Under the perch of a laboratory monkey's seat there must be a floor that lets waste fall into a pan and can bear the animal if it stands. The side walls are 200 mm apart. Two ledges, each 10 mm wide along the walls, carry the floor, with M5 threads in their tops 95 mm either side of the middle, 44 and 189 mm ahead of the back wall. In front, an upright plate level with the ledges also supports it. A second plate, half a millimetre lower, stands before that one, with its front face 219 mm from the back wall. The pan's opening below is 160 mm wide and runs from 4 to 194 mm ahead of the back wall. The door's lower edge passes 13 mm above the ledges. The animal weighs 12 kg; washing is daily. Five are made a year.

Polycarbonate sheet is tough, does not rust, and can be routed to shape with no tooling. Ammonia and alkaline cleaners attack it, so urine must be rinsed off every day and the floor washed with a neutral detergent. At 10 mm thick it passes 3 mm under the door.

Waste falls through seven cross slots, 10 mm wide and 140 mm long, 26 mm apart. All of them lie inside the pan's opening, so what falls through them lands in the pan. Urine on the floor's borders can still run out under the door, or down the 1 mm gap at the back wall, which lies 3 mm behind the pan's opening; the pan's rim and the front plate must be wiped at the daily washing. The bars between the slots are 16 mm wide. If the whole 118 N stood on the middle of one bar, and that bar alone spanned the 180 mm between ledges, it would see 118 × 180 / 4 = 5.3 N m, or 20 MPa. Polycarbonate yields near 60.

The floor is 199.6 mm wide, 0.2 mm clear of each wall, and starts 1 mm from the back wall. It runs forward flush with the front plate, and so closes the gap over both uprights. Four 5.5 mm holes let it be screwed to the ledges and taken out for washing.

The model, in FreeCAD:

```python
"""Floor grid. Its underside, z = 0, lies on the ledges; the front points to -y, and the back wall's face is at y = -6."""

import FreeCAD as App
import Part
from FreeCAD import Vector

CLEAR = {3: 3.4, 4: 4.5, 5: 5.5, 6: 6.6, 8: 9}


def pairs(x, *ys):
    return [(side * x, y) for y in ys for side in (1, -1)]


PANEL_T, WALL_X = 10, 100
WALL_FRONT = -215
WALL_REAR = -6
CHAIR_FRONT = WALL_FRONT - PANEL_T
LEDGE_MID = WALL_X - PANEL_T / 2
FLOOR_SCREW_YS = (-50, -195)
FLOOR_SLOTS = (7, 26, 140, 10)  # count, pitch, length, width
PAN_FRONT = WALL_FRONT + PANEL_T + 1
PAN_Y = (PAN_FRONT + WALL_REAR) / 2


def oblong(x0, x1, y0, y1, height, radius):
    """A plate on z = 0 with rounded upright edges."""
    box = Part.makeBox(x1 - x0, y1 - y0, height, Vector(x0, y0, 0))
    upright = [e for e in box.Edges if e.BoundBox.ZLength > height / 2]
    return box.makeFillet(radius, upright)


def slot(y, length, width, height):
    """A round-ended slot along x, centred on x = 0."""
    r = width / 2
    x = length / 2 - r
    edges = [
        Part.LineSegment(Vector(-x, y - r, 0), Vector(x, y - r, 0)).toShape(),
        Part.Arc(Vector(x, y - r, 0), Vector(x + r, y, 0), Vector(x, y + r, 0)).toShape(),
        Part.LineSegment(Vector(x, y + r, 0), Vector(-x, y + r, 0)).toShape(),
        Part.Arc(Vector(-x, y + r, 0), Vector(-x - r, y, 0), Vector(-x, y - r, 0)).toShape(),
    ]
    return Part.Face(Part.Wire(edges)).extrude(Vector(0, 0, height))


count, pitch, length, width = FLOOR_SLOTS
grid = oblong(-WALL_X + 0.2, WALL_X - 0.2, CHAIR_FRONT, WALL_REAR - 1, PANEL_T, 2)
slots = [slot(PAN_Y + (k - (count - 1) / 2) * pitch, length, width, PANEL_T) for k in range(count)]
holes = [
    Part.makeCylinder(CLEAR[5] / 2, PANEL_T, Vector(x, y, 0))
    for x, y in pairs(LEDGE_MID, *FLOOR_SCREW_YS)
]

result = grid.cut(Part.makeCompound(slots + holes))
Part.show(result)
```
